Close the bearing on each side of a small pivot at a robot's wrist and keep it free of play. The post has flat sides and a round top of 18 mm radius about the pivot. Each side has a 22 mm through bore and four M2.5 threads on a 29 mm circle. The bearing, 10 × 22 × 6 mm, lies with its outer face 2.3 mm below the post's side. A wave spring, 21.6 mm outside and 17.8 mm inside, goes on its outer ring and gives 30 N when pressed to 1.2 mm. In the middle, a turning washer or pin head, 13 mm across, stands up to 1.2 mm above the side. Carton dust must stay out. Two per arm make 400 a year.

The cap has to press the spring to a set height, clear a turning washer and keep dust out. It is round throughout, so it is turned from 6061.

A spigot reaches 1.1 mm into the bore. With the bearing 2.3 mm down, that leaves the spring exactly 1.2 mm, and its 30 N takes up the bearing's play. The spigot is 21.96 mm wide, so it centres the cap with 0.04 mm of play. The flange seats on the post, and so the spring's height does not depend on how hard the screws are tightened.

Inside is a hollow 17 mm wide that rises 2 mm above the post's side. It clears the turning washer by 0.8 mm at the end and 2 mm all round.

The cap is 36 mm across, which follows the post's round top, and 5 mm thick. The screw heads are sunk 2.7 mm. Two low raised steps finish the outer face.

The model, in CadQuery:

```python
"""Post cap."""

import cadquery as cq

SPIGOT_PLAY = 0.04
CLEAR = {2.5: 2.9, 3: 3.4, 4: 4.5, 5: 5.5, 6: 6.6}
RECESS = {2.5: 5, 3: 6, 4: 7.5, 5: 9.5, 6: 11}
POST_HALF = 23
POST_BOSS = 14.7
B6900 = (10, 22, 6)
WAVE_H = 1.2
POST_CAP = (36, 5, 20, 12, 29)
CAP_RECESS = 2.7


def pivot_cap(sizes):
    """Its rim lies on z = 0."""
    d, thick, ring, button, pcd = sizes
    return (
        cq.Workplane("XY")
        .circle(d / 2).extrude(thick)
        .faces(">Z").edges().chamfer(0.6)
        .faces(">Z").workplane().circle(ring / 2).extrude(1)
        .faces(">Z").edges().chamfer(0.3)
        .faces(">Z").workplane().circle(button / 2).extrude(1)
        .faces(">Z").edges().chamfer(0.3)
        .copyWorkplane(cq.Workplane("XY", origin=(0, 0, thick)))
        .polarArray(pcd / 2, 0, 360, 4)
        .cboreHole(CLEAR[2.5], RECESS[2.5], CAP_RECESS)
    )


seat, spigot = POST_BOSS + B6900[2] + WAVE_H - POST_HALF, B6900[1] - SPIGOT_PLAY

result = (
    pivot_cap(POST_CAP)
    .faces("<Z").workplane().circle(spigot / 2).extrude(-seat)
    .faces("<Z").edges().chamfer(0.3)
    .faces("<Z").workplane().hole(17, 2 - seat)
)
```
